A clear shield over hydraulic equipment rests on a light frame. This rail carries the shield's outer part, which reaches up to 235 mm beyond it.

- It spans 990 mm between two corner cubes of 30 mm, each of which sends one M8 screw into the rail's end along its axis.
- Two posts stand under it, 230 and 760 mm from one end. They are 30 mm square, with an M8 thread in the top.
- The shield lies flat on the rail's upper side, so nothing may stand proud there.
- It carries half the weight of a 13 kg pair of panes, and is taken apart for service.
- Oil mist; indoors.
- Quantity: 24 a year.

With 6.5 kg to carry and 530 mm between posts, strength decides nothing; the joints do. A standard 30 × 30 mm slotted profile in 6063-T6 matches the cubes and posts, needs no paint in oil mist, and only has to be sawn, tapped and drilled.

The profile's core is tapped M8 at both ends, 20 mm deep, for the cubes' screws.

Over each post an 8.5 mm hole runs down through the rail. Its upper part is opened to 15 mm, 10 mm deep, which passes below the T-slot to solid metal. The screw's 4.4 mm head then lies 5.6 mm under the surface, and the shield rests flat. With 20 mm of rail left under the head, an M8×35 screw reaches 15 mm into the post.

The part in build123d (millimetres):

```python
"""Outer rail, drawn upright: its length runs along z from one end, and its upper side faces +x."""

from functools import cache
from math import radians, tan
from typing import NamedTuple
from build123d import *

PROFILE, SLOT = 30, [(4.1, 0), (4.1, 2.2), (8.2, 2.2), (8.2, 4.6), (4, 9)]
RAIL_HALF = 510
POST_AT = 265
PITCH = {4: 0.7, 5: 0.8, 6: 1, 8: 1.25, 10: 1.5, 12: 1.75, 16: 2, 20: 2.5, 24: 3}
X = Vector(1, 0, 0)
Z = Vector(0, 0, 1)
BOTH = (1, -1)


def facing(at, way, x_dir=None):
    """The place of a piece whose own z points this way."""
    return Location(Plane(origin=at, z_dir=way, x_dir=x_dir))


class Bore(NamedTuple):
    """A drilled hole, with a thread (size, pitch, depth) and a flat recess (diameter, depth) if it has them."""

    at: tuple
    along: Vector
    d: float
    depth: float
    thread: tuple = None
    recess: tuple = None


def tapped(at, along, size, depth, pitch=None, drilled=None, recess=None):
    pitch = pitch or PITCH[size]
    return Bore(at, along, round(size - pitch + 0.01, 1), drilled or depth + 2.5 * pitch, (size, pitch, depth), recess)


@cache
def hole_shape(d, depth, thread, recess):
    steps = [step for step in (recess, thread and thread[::2], (d, depth)) if step]
    points, z = [(0, -0.5)], -0.5
    for across, deep in steps:
        points += [(across / 2, z), (across / 2, deep)]
        z = deep
    with BuildPart() as hole:
        revolve(outline([*dict.fromkeys(points), (0, depth + d / 2 / tan(radians(59)))], Plane.XZ))
    return hole.part


def drill(bores):
    add([hole_shape(*b[2:]).moved(facing(b.at, b.along)) for b in bores], mode=Mode.SUBTRACT)


def outline(points, plane=Plane.XY, rounds=()):
    """A closed sketch through points; rounds lists (corner, radius)."""
    with BuildSketch() as sketch:
        with BuildLine():
            Polyline(*points, close=True)
        make_face()
        for corner, radius in rounds:
            fillet(sketch.vertices().sort_by_distance(corner)[0], radius)
    return plane * sketch.sketch


def profile_line():
    """A 30 x 30 profile with a T-slot of 8 in each side."""
    side = [(-PROFILE / 2, PROFILE / 2 - 1.5), (1.5 - PROFILE / 2, PROFILE / 2), *((-x, PROFILE / 2 - depth) for x, depth in SLOT), *((x, PROFILE / 2 - depth) for x, depth in SLOT[::-1])]
    return [(round(p.X, 3), round(p.Y, 3)) for k in range(4) for p in (Vector(*q).rotate(Axis.Z, -90 * k) for q in side)]


def profile_holes(length, posts=()):
    ends = [tapped((0, 0, 0), Z, 8, 20), tapped((0, 0, length), -Z, 8, 20)]
    return ends, [Bore((PROFILE / 2, 0, z), -X, 8.5, PROFILE, recess=(15, SLOT[-1][1] + 1)) for z in posts]


INNER_RAIL = (2 * RAIL_HALF - PROFILE, ())
OUTER_RAIL = (INNER_RAIL[0], [INNER_RAIL[0] / 2 + side * POST_AT for side in BOTH])


def make_profile(length, posts):
    with BuildPart() as profile:
        extrude(outline(profile_line()), length, dir=Z)
        drill(sum(profile_holes(length, posts), []))
    return profile.part


result = make_profile(*OUTER_RAIL)
```
